- Carries a fleece pad, 136 x 60 x 12 mm, across the air duct of a barn monitor. It slides in and out by hand like a drawer.
- Datum: middle of the rail on the downstream side.
- A second rail faces it upstream. The gap between them is 12.3 mm at 7 mm below the bung's inner end and narrows evenly to 11.4 mm at the duct's floor; above, a lead-in opens it to 13.4 mm. It should press on the pad, not on the frame.
- Both rails leave an air window 124 mm wide.
- Way in: a slot of 141 x 14.5 mm in the duct's cover.
- The duct's floor lies 63 mm from the inner end of a rubber bung, which is bonded to one long edge. That end is flat, 139 x 13 mm.
- Air flow 1.5 l/s, from the pad's open side; a push of about 20 N by hand.
- Wet dust and ammonia.
- 1,000 a year.

Wet dust and ammonia call for stainless steel, and laser cutting with four folds needs no tool of its own at 1,000 a year.

The frame is a shallow pan of 1.2 mm sheet, 138 x 62 mm. That leaves 1.5 mm at each end of the slot and 1 mm above the duct's floor. Inside it measures 135.6 x 59.6 mm, so the pad is held by a slight squeeze and lifts out for a new one.

The lips stand 11 mm high. The pad on its floor reaches 13.2 mm, so the upstream rail squeezes it by 0.9 mm just below the lead-in and by 1.8 mm at the foot. There the rail clears the lips by only 0.4 mm, so they must be folded no higher than 11.2 mm. The same squeeze keeps the pan on the downstream rail.

Three windows of 38 x 46 mm let the air through, with 4 mm bars that keep the fleece from bulging. They span 122 mm, inside the rails' 124 mm. One long lip gives the bung its bonding face.

The part in CadQuery (millimetres):

```python
"""Filter frame. A drawer: a shallow pan with three windows, in which the pad lies."""

import cadquery as cq

FRAME, FRAME_DEPTH, FRAME_WINDOW, FRAME_PITCH = (138, 62), 11, (38, 46), 42
SHEET_T, SHEET_R, SHEET_CORNER = 1.2, 1.5, 3


def folded(size, thickness, radius, plane, across):
    """A sheet folded up at both ends, this wide over its walls."""
    half, bend = size / 2, radius + thickness
    return (
        cq.Workplane(plane)
        .moveTo(-half, FRAME_DEPTH)
        .lineTo(-half, bend)
        .tangentArcPoint((-half + bend, 0), relative=False)
        .lineTo(half - bend, 0)
        .tangentArcPoint((half, bend), relative=False)
        .lineTo(half, FRAME_DEPTH)
        .lineTo(half - thickness, FRAME_DEPTH)
        .lineTo(half - thickness, bend)
        .tangentArcPoint((half - bend, thickness), relative=False)
        .lineTo(-half + bend, thickness)
        .tangentArcPoint((-half + thickness, bend), relative=False)
        .lineTo(-half + thickness, FRAME_DEPTH)
        .close()
        .extrude(across / 2, both=True)
    )


bends = 2 * (SHEET_R + SHEET_T)
length, width = FRAME
frame = folded(length, SHEET_T, SHEET_R, "XZ", width - bends).union(
    folded(width, SHEET_T, SHEET_R, "YZ", length - bends)
)
windows = (
    cq.Workplane("XY")
    .rarray(FRAME_PITCH, 1, 3, 1)
    .rect(*FRAME_WINDOW)
    .extrude(SHEET_T)
    .edges("|Z")
    .fillet(SHEET_CORNER)
)

result = frame.cut(windows)
```
